The front half of a fan's motor housing also carries the whole guard. Datum is the motor's front face, which has a 17.8 mm spigot, two M4 holes 17 mm to either side of the shaft and four more on a 29 mm radius at 45 degrees; the guard is screwed to those four through this piece. The guard's rear plate, 114 mm across, covers the whole face of this piece; it has a 46 mm hole in the middle and twelve 8 mm air holes on a 44 mm radius, every 30 degrees from 15 degrees off the horizontal. From behind comes a sheet cover, 112.8 mm inside, whose mouth lies 34 mm behind the datum. It must be lapped by about 12 mm and held by three M3 screws, 40 mm behind the datum, one on top and two at 120 degrees. The head swings about a vertical axis 34 mm back, and a round bowl 50 mm across stands there at the underside and must not be touched. Some air has to reach the motor. A 10 N push on the guard's rim gives 2.2 N m. Bright finish, earthed, 50,000 a year.

A flat disc could carry the guard, but it would leave the motor's sides open as far as the cover's mouth. So I draw a cup in 1 mm DC01 steel, 112.6 mm across and 47 mm deep. It slips into the cover and laps it by 12 mm. The blank is about 180 mm, 1.6 times the cup, which one draw can manage with a 6 mm corner.

An 18 mm hole centres it on the motor's spigot, and two of the six screw holes fix it before the guard goes on. Four screws on a 41 mm square share the 2.2 N m at about 27 N each. Twelve 8 mm holes let air in. The skirt has three 4.2 mm holes for clinch nuts, because 1 mm of sheet is too thin for an M3 thread. A notch of 27 mm radius about the swivel axis leaves 2 mm round the bowl. All holes are pierced after drawing, then the cup is chromed.

The model, in CadQuery:

```python
"""Front plate."""

from math import cos, radians, sin
import cadquery as cq

BOWL_R = 25
MOTOR_FRONT = -34
COVER_R = 57
COVER_T = 0.6
PLATE_R, PLATE_T, PLATE_LAP, PLATE_CORNER, PLATE_PILOT, PLATE_SCREW = COVER_R - COVER_T - 0.1, 1, 12, 6, 18, 17
COVER_SCREWS, COVER_SCREW_Y, CLINCH_HOLE = (90, 210, 330), PLATE_LAP / 2, 4.2
WINDOW_R = BOWL_R + 2  # the neck's round bowl fills the window at every angle of the swing
RIBS = 12
GUARD_SCREW = 29
AIR_HOLE_D = 8
AIR_HOLE_R = 44


def polar(radius, angle):
    return radius * cos(radians(angle)), radius * sin(radians(angle))


def plate_holes():
    """The guard's screws and the cooling holes, alike in the front plate and the rear guard's plate."""
    return [(4.5, polar(GUARD_SCREW, 45 + 90 * k)) for k in range(4)] + [(AIR_HOLE_D, polar(AIR_HOLE_R, 15 + 360 / RIBS * k)) for k in range(RIBS)]


def front_plate_holes():
    return [(PLATE_PILOT, (0, 0)), (4.5, (PLATE_SCREW, 0)), (4.5, (-PLATE_SCREW, 0)), *plate_holes()]


# the front of the housing; the cover laps over its skirt
plate = (
    cq.Workplane("XZ")
    .moveTo(0, 0)
    .lineTo(0, PLATE_T)
    .lineTo(PLATE_R - PLATE_CORNER, PLATE_T)
    .tangentArcPoint((PLATE_R, PLATE_T - PLATE_CORNER), relative=False)
    .lineTo(PLATE_R, MOTOR_FRONT - PLATE_LAP)
    .lineTo(PLATE_R - PLATE_T, MOTOR_FRONT - PLATE_LAP)
    .lineTo(PLATE_R - PLATE_T, PLATE_T - PLATE_CORNER)
    .tangentArcPoint((PLATE_R - PLATE_CORNER, 0), relative=False)
    .close()
    .revolve(360, (0, 0, 0), (0, 1, 0))
)

holes = cq.Workplane("XY")
for d, at in front_plate_holes():
    holes = holes.moveTo(*at).circle(d / 2)
plate = plate.cut(holes.extrude(PLATE_T))

clinch_hole = (
    cq.Workplane("YZ", origin=(PLATE_R, 0, MOTOR_FRONT - COVER_SCREW_Y))
    .circle(CLINCH_HOLE / 2)
    .extrude(-3)
)
for way in COVER_SCREWS:
    plate = plate.cut(clinch_hole.rotate((0, 0, 0), (0, 0, 1), way))

window = (
    cq.Workplane("XZ")
    .center(0, MOTOR_FRONT - PLATE_LAP)
    .slot2D(2 * PLATE_LAP + 2 * WINDOW_R, 2 * WINDOW_R, 90)
    .extrude(COVER_R)
)
plate = plate.cut(window)

result = plate
```
